Design the housing of a guided air cylinder, 20,000 a year. Datum: front face and cylinder axis; y through the thickness, z across.

- Piston: 12 mm, free seal 12.5. Front closure: 14 mm stepping to 12, from 2.5 to 8 mm deep. Rear closure: 13 mm stepping to 12.6, from 33 to 36 mm deep. DIN 472 rings hold both against 1.1 kN.
- Guide bushes: 10 × 20 mm, from the front, z ±20.5. Their 8 mm rods reach 35 mm deep.
- Top: M4 cap screws through, z ±11.5, 5 and 25 mm deep. Underside: M5 threads in line, 3 mm dowels between.
- Rear: M4 threads on 50 × 18 mm, dowels 23 mm apart.
- Underside slots for M4 hexagon bolts, 37 mm apart. Round 4 mm switches near the bore, both broad faces.
- M5 ports on the top and one narrow side, either pair usable, studs 4 mm long.

Air 1.0 MPa, proof 1.5. Room: 45 × 65 × 30 mm.

Bolt slots and switch grooves run the full length, so I take a 39 mm slice of 6063-T6 extrusion and machine only the ends and holes. The bore is honed, then everything is hard anodised for wear.

The section is 58 × 26 mm. Under each bush, 1.8 mm of wall, 4.2 mm of bolt-head room and a 2 mm lip settle the thickness. The rear threads, 25 mm out, settle the width with 2 mm of metal outside them.

Every step in the bore ends in a cone at 30° to the axis, so seals slide in uncut. The 12.6 mm step lets the piston seal pass the rear air hole unsqueezed.

Port floors lie at 6.9 mm, below a 4 mm stud, and the air ways leave there. One slanted drilling serves both front ports. A lengthwise drilling, closed later by a ball, joins the rear pair, and a 1.3 mm feed leads from it to the bore. That feed passes a mounting hole with 0.8 mm of wall, about as thin as any here.

CAD program (CadQuery, mm):

```python
"""Body."""

from math import atan2, cos, degrees, hypot, radians, sin, tan
import cadquery as cq

BORE = 12
LEAD_IN = 0.3
EDGE_BREAK = 0.2
DRILL_POINT = 140
PITCH = {3: 0.5, 4: 0.7, 4.5: 0.5, 5: 0.8}
TAP_LEAD, TAP_RUN_OUT = 1.5, 1.5  # pitches: a form E tap's lead beyond the full thread, and the room under its tip
REAM_STOCK = 0.2
REAM_RUN_OUT = 1
BODY_L, BODY_W, BODY_T = 39, 58, 26
CORNER_R, PROFILE_R = 0.8, 0.3
GUIDE_PITCH = 41
RAIL_DROP, RAIL_FROM, RAIL_FLANK = 0.8, 22.6, 0.5
TOP_RAIL_DROP = 0.5
BAND_DROP, BAND_HALF, BAND_FLANK = 1, 7.8, 0.8
TROUGH_Y = 9.2
WIDE_TROUGH = (9.7, 20.9, 22.6)  # floor from, floor to, outer rim
VEE_TROUGH = (9.9, 11.1, 13.6)
SIDE_RIM, SIDE_FLOOR_HALF, SIDE_DEPTH = 7.5, 5.9, 2.7
PORT_LAND_Y = 3.5
CROWN_R = 7.4
SWITCH_D, SWITCH_MOUTH, SWITCH_PITCH, SWITCH_Y = 4.2, 3, 8, 10
T_PITCH, T_NECK, T_HEAD, T_LIP, T_DEPTH, T_CROWN_R = 37, 4.4, 7.4, 2, 7.2, 6.8  # takes an M4 hexagon bolt
FRONT_MOUTH, FRONT_RING_DEPTH, FRONT_SEAT = 14, 1.5, 3.5  # leaves room to close the ring round the piston rod
REAR_MOUTH, REAR_RING_DEPTH = 13, 2
RING_GROOVE_H = 0.3
RING_GROOVE_W = 1.1
REAR_SEAT = 3.5
COVER_BORE, COVER_BORE_DEPTH = 12.6, 7.4  # the cover's gasket passes the ring groove, and the piston seal the rear feed, unsqueezed
SEAT_CONE = 30  # every step of the bore leads a seal in
GUIDE_BORE = 9.7
BUSH_D = 10
BUSH_L = 20
VENT_R, VENT_DEPTH = 3, 0.8  # lets a guide bore breathe when the rear face is bolted on
MOUNT_PITCH, MOUNT_DEPTHS = 23, (5, 25)
MOUNT_HOLE, MOUNT_CBORE, MOUNT_CBORE_DEPTH = 4.3, 8, 4.5  # for ISO 4762 M4
MOUNT_THREAD, MOUNT_THREAD_L = 5, 10
REAR_PATTERN, REAR_THREAD, REAR_THREAD_L = (50, 18), 4, 10
DOWEL_D, DOWEL_L, DOWEL_DEPTH = 3, 6, 15  # H7, for ISO 2338 pins
DOWEL_SLOT, DOWEL_SLOT_L = 3.5, 3
PORT_THREAD, PORT_THREAD_L = 5, 4.5  # ISO 16030 M5 ports for studs up to 4 long; every air way leaves below the stud
TOP_PORT_Z, TOP_PORT_DEPTHS = -18, (10, 32)
SIDE_PORT_Y, SIDE_PORT_DEPTHS = 8, (10, 23)
GALLERY_D, GALLERY_L = 2, 17
SIDE_DRILLING_D = 1.6  # from the rear side port to the gallery
FRONT_FEED_D, FRONT_FEED_L, FRONT_FEED_ANGLE, FRONT_FEED_Y = 2, 19.5, 10, 7.5
REAR_FEED_D, REAR_FEED_L, REAR_FEED_ANGLE, REAR_FEED_DEPTH = 1.3, 14.7, 29, 6.3
BALL_SEAT = 2.45
BALL_SEAT_L = 2.2
GUIDE_ZS = (GUIDE_PITCH / 2, -GUIDE_PITCH / 2)
FRONT_STEPS = [(FRONT_MOUTH, FRONT_SEAT)]
REAR_STEPS = [(REAR_MOUTH, REAR_SEAT), (COVER_BORE, COVER_BORE_DEPTH)]
SIDE_DRILLING_L = BODY_W / 2 + TOP_PORT_Z
FRONT = cq.Plane((0, 0, 0), xDir=(0, 0, 1), normal=(1, 0, 0))
REAR = cq.Plane((-BODY_L, 0, 0), xDir=(0, 0, 1), normal=(-1, 0, 0))
TOP = cq.Plane((0, BODY_T / 2, 0), xDir=(-1, 0, 0), normal=(0, 1, 0))
UNDERSIDE = cq.Plane((0, -BODY_T / 2, 0), xDir=(1, 0, 0), normal=(0, -1, 0))
PORT_SIDE = cq.Plane((0, 0, -BODY_W / 2), xDir=(-1, 0, 0), normal=(0, 0, -1))
GUIDE_SPOTS = [(z, 0) for z in GUIDE_ZS]
DOWEL_SPOTS = [(MOUNT_PITCH / 2, 0), (-MOUNT_PITCH / 2, 0)]
CORNERS = [(1, 1), (1, -1), (-1, -1), (-1, 1)]
REAR_SPOTS = [(i * REAR_PATTERN[0] / 2, j * REAR_PATTERN[1] / 2) for i, j in CORNERS]
TOP_MOUNT_SPOTS = [(depth, z) for z, _ in DOWEL_SPOTS for depth in MOUNT_DEPTHS]
UNDER_MOUNT_SPOTS = [(-depth, z) for depth, z in TOP_MOUNT_SPOTS]
UNDER_DOWEL_SPOTS = [(-DOWEL_DEPTH, z) for z, _ in DOWEL_SPOTS]
TOP_PORT_SPOTS = [(depth, TOP_PORT_Z) for depth in TOP_PORT_DEPTHS]
SIDE_PORT_SPOTS = [(depth, SIDE_PORT_Y) for depth in SIDE_PORT_DEPTHS]
BALL_SPOT = (TOP_PORT_Z, SIDE_PORT_Y)


def cone_length(large, small, half_angle):
    return (large - small) / 2 / tan(radians(half_angle))


def point_length(d):
    return cone_length(d, 0, DRILL_POINT / 2)


def tap_depth(d, full):
    """How far the tap's tip goes for that length of full thread."""
    return full + TAP_LEAD * PITCH[d]


def core_depth(d, full):
    return tap_depth(d, full) + TAP_RUN_OUT * PITCH[d]


def mouth(d):
    """The diameter of the lead-in chamfer at an end of the cylinder bore."""
    return d + 2 * LEAD_IN


def stepped_hole(*steps, point=False):
    """The room of a hole through (diameter, depth) steps, with a flat floor or a drill's point."""
    d, depth = steps[-1]
    outline = [(0, 0), *steps, (0, depth + point * point_length(d))]
    return (
        cq.Workplane("XZ")
        .polyline([(d / 2, -depth) for d, depth in outline])
        .close()
        .revolve(360, (0, 0, 0), (0, 1, 0))
    )


def drilled_hole(d, depth):
    return stepped_hole((d, 0), (d, depth), point=True)


def chamfered_hole(d, depth, edge=LEAD_IN):
    return stepped_hole((d + 2 * edge, 0), (d, edge), (d, depth))


def tapped_hole(d, full, point=True):
    core, tip = d - PITCH[d], tap_depth(d, full)
    return stepped_hole((d + 2 * EDGE_BREAK, 0), (d, EDGE_BREAK), (d, tip), (core, tip), (core, core_depth(d, full)), point=point)


def dowel_hole():
    drill = DOWEL_D - REAM_STOCK
    return stepped_hole((DOWEL_D + 2 * EDGE_BREAK, 0), (DOWEL_D, EDGE_BREAK), (DOWEL_D, DOWEL_L),
                        (drill, DOWEL_L), (drill, DOWEL_L + REAM_RUN_OUT), point=True)


def dowel_slot(spots):
    """The slot of a pair of dowel holes, long toward the other hole."""
    (x0, y0), (x1, y1) = spots
    angle = degrees(atan2(y0 - y1, x0 - x1))
    edge = (
        cq.Workplane("XY")
        .slot2D(DOWEL_SLOT + 2 * EDGE_BREAK, DOWEL_D + 2 * EDGE_BREAK, angle)
        .extrude(EDGE_BREAK, taper=45)
    )
    return cq.Workplane("XY").slot2D(DOWEL_SLOT, DOWEL_D, angle).extrude(DOWEL_SLOT_L).union(edge).mirror("XY")


def closure_seat(ring_depth, steps):
    """One end of the bore: lead-in, ring groove, and (diameter, depth) steps that each end in a cone. The closure sits on the first."""
    outer = steps[0][0]
    groove, groove_end = outer + 2 * RING_GROOVE_H, ring_depth + RING_GROOVE_W
    outline = [(mouth(outer), 0), (outer, LEAD_IN), (outer, ring_depth), (groove, ring_depth), (groove, groove_end), (outer, groove_end)]
    for (d, depth), smaller in zip(steps, [d for d, _ in steps[1:]] + [BORE]):
        outline += [(d, depth), (smaller, depth + cone_length(d, smaller, SEAT_CONE))]
    return stepped_hole(*outline)


def pattern(face, spots, hole):
    """Copies of a hole at places on a face."""
    return cq.Workplane(face).newObject(
        [hole.val().moved(cq.Location(face) * cq.Location(cq.Vector(*spot))) for spot in spots]
    )


def extrusion():
    """The extrusion, with its outline drawn in (y, z)."""
    top, side, band = BODY_T / 2, BODY_W / 2, BODY_T / 2 - BAND_DROP
    floor, flank = side - SIDE_DEPTH, SIDE_RIM - SIDE_FLOOR_HALF
    underside = [(-band, BAND_HALF), (-top, BAND_HALF + BAND_FLANK), (-top, RAIL_FROM),
                 (RAIL_DROP - top, RAIL_FROM + RAIL_FLANK), (RAIL_DROP - top, side),
                 (-SIDE_RIM, side), (-SIDE_FLOOR_HALF, floor)]
    label_half = [(SIDE_FLOOR_HALF, floor), (SIDE_RIM, side), (top - TOP_RAIL_DROP, side), (top - TOP_RAIL_DROP, WIDE_TROUGH[2]),
                  (TROUGH_Y, WIDE_TROUGH[1]), (TROUGH_Y, WIDE_TROUGH[0]), (band, BAND_HALF)]
    port_half = [(PORT_LAND_Y - flank, floor), (PORT_LAND_Y, side), (top, side), (top, VEE_TROUGH[2]),
                 (TROUGH_Y, VEE_TROUGH[1]), (TROUGH_Y, VEE_TROUGH[0]), (band, BAND_HALF)]
    outline = [(y, -z) for y, z in underside + port_half] + list(reversed(underside + label_half))
    guides = [(0, z) for z in GUIDE_ZS]
    necks = [(T_DEPTH / 2 - top, z) for z in (T_PITCH / 2, -T_PITCH / 2)]
    heads = [((T_LIP + T_DEPTH) / 2 - top, z) for z in (T_PITCH / 2, -T_PITCH / 2)]
    switches = (SWITCH_PITCH / 2, -SWITCH_PITCH / 2)

    section = cq.Workplane("YZ").polyline(outline).close().extrude(-BODY_L)
    # Crowns that follow the guide bores in the side troughs
    section = section.pushPoints(guides).circle(CROWN_R).extrude(-BODY_L)
    # T-slots, whose floors bulge round the guide bores
    section = (
        section
        .cut(cq.Workplane("YZ").pushPoints(necks).rect(T_DEPTH, T_NECK).extrude(-BODY_L))
        .cut(cq.Workplane("YZ").pushPoints(heads).rect(T_DEPTH - T_LIP, T_HEAD).extrude(-BODY_L))
        .pushPoints(guides).circle(T_CROWN_R).extrude(-BODY_L)
    )
    # Switch grooves
    grooves = (
        cq.Workplane("YZ")
        .pushPoints([(SWITCH_Y, z) for z in switches]).circle(SWITCH_D / 2).extrude(-BODY_L)
        .pushPoints([(band, z) for z in switches]).rect(SWITCH_MOUTH, SWITCH_MOUTH).extrude(-BODY_L)
    )
    section = section.cut(grooves).cut(grooves.mirror("XZ"))

    def at_corner(edge):
        return hypot(edge.Center().y, edge.Center().z) > hypot(band, side)

    return (
        section
        .edges("|X").filter(lambda edge: not at_corner(edge)).fillet(PROFILE_R)
        .edges("|X").filter(at_corner).fillet(CORNER_R)
    )


def feeds():
    """The slanted air ways as (start, looking back along the drill; diameter; length).

    The front one runs from the floor of its side port through the floor of its top port into the bore.
    The rear one is drilled through the bore's mouth, from just ahead of the head cover out to the gallery.
    """
    floor = cq.Vector(-SIDE_PORT_DEPTHS[0], FRONT_FEED_Y, core_depth(PORT_THREAD, PORT_THREAD_L) - BODY_W / 2)
    tilt = radians(FRONT_FEED_ANGLE)
    inward = cq.Vector(0, -sin(tilt), cos(tilt))
    radial, slant = cq.Vector(0, SIDE_PORT_Y, TOP_PORT_Z).normalized(), radians(REAR_FEED_ANGLE)
    wall = cq.Vector(REAR_FEED_DEPTH - BODY_L, 0, 0) + radial * (COVER_BORE / 2)
    outward = radial * cos(slant) + cq.Vector(sin(slant), 0, 0)
    lead = REAR_FEED_D / 2
    return [(cq.Plane(floor - inward * lead, normal=inward * -1), FRONT_FEED_D, FRONT_FEED_L + lead),
            (cq.Plane(wall - outward * lead, normal=outward * -1), REAR_FEED_D, REAR_FEED_L + lead)]


body = extrusion()
# Cylinder bore with a seat at each end
body = body.cut(cq.Workplane(FRONT).circle(BORE / 2).extrude(-BODY_L))
body = body.cut(pattern(FRONT, [(0, 0)], closure_seat(FRONT_RING_DEPTH, FRONT_STEPS)))
body = body.cut(pattern(REAR, [(0, 0)], closure_seat(REAR_RING_DEPTH, REAR_STEPS)))
# Guide bores, bush seats and vent notches
body = body.cut(pattern(REAR, GUIDE_SPOTS, chamfered_hole(GUIDE_BORE, BODY_L)))
body = body.cut(pattern(FRONT, GUIDE_SPOTS, chamfered_hole(BUSH_D, BUSH_L)))
vent = (
    cq.Workplane("XY", origin=(VENT_DEPTH - VENT_R - BODY_L, 0, GUIDE_PITCH / 2))
    .circle(VENT_R)
    .extrude((BODY_W - GUIDE_PITCH) / 2)
)
body = body.cut(vent).cut(vent.mirror("XY"))
# Through bolts from the top, threads from the underside
body = (
    body.copyWorkplane(cq.Workplane(TOP))
    .pushPoints(TOP_MOUNT_SPOTS)
    .cboreHole(MOUNT_HOLE, MOUNT_CBORE, MOUNT_CBORE_DEPTH)
)
mount_thread = chamfered_hole(MOUNT_THREAD, tap_depth(MOUNT_THREAD, MOUNT_THREAD_L), EDGE_BREAK)
body = body.cut(pattern(UNDERSIDE, UNDER_MOUNT_SPOTS, mount_thread))
# Rear threads, and dowel holes in both mounting faces
body = body.cut(pattern(REAR, REAR_SPOTS, tapped_hole(REAR_THREAD, REAR_THREAD_L)))
for face, spots in ((UNDERSIDE, UNDER_DOWEL_SPOTS), (REAR, DOWEL_SPOTS)):
    body = body.cut(pattern(face, spots, dowel_hole()))
    body = body.cut(pattern(face, spots[:1], dowel_slot(spots)))
# Four flat-floored ports; the rear side port is drilled on to the gallery
port = tapped_hole(PORT_THREAD, PORT_THREAD_L, point=False)
body = body.cut(pattern(TOP, TOP_PORT_SPOTS, port)).cut(pattern(PORT_SIDE, SIDE_PORT_SPOTS, port))
body = body.cut(pattern(PORT_SIDE, SIDE_PORT_SPOTS[1:], drilled_hole(SIDE_DRILLING_D, SIDE_DRILLING_L)))
# The gallery joins the two rear ports, and a ball closes its mouth
gallery = stepped_hole((BALL_SEAT + 2 * EDGE_BREAK, 0), (BALL_SEAT, EDGE_BREAK), (BALL_SEAT, BALL_SEAT_L),
                       (GALLERY_D, BALL_SEAT_L), (GALLERY_D, GALLERY_L), point=True)
body = body.cut(pattern(REAR, [BALL_SPOT], gallery))
for start, d, length in feeds():
    body = body.cut(pattern(start, [(0, 0)], drilled_hole(d, length)))

result = body
```
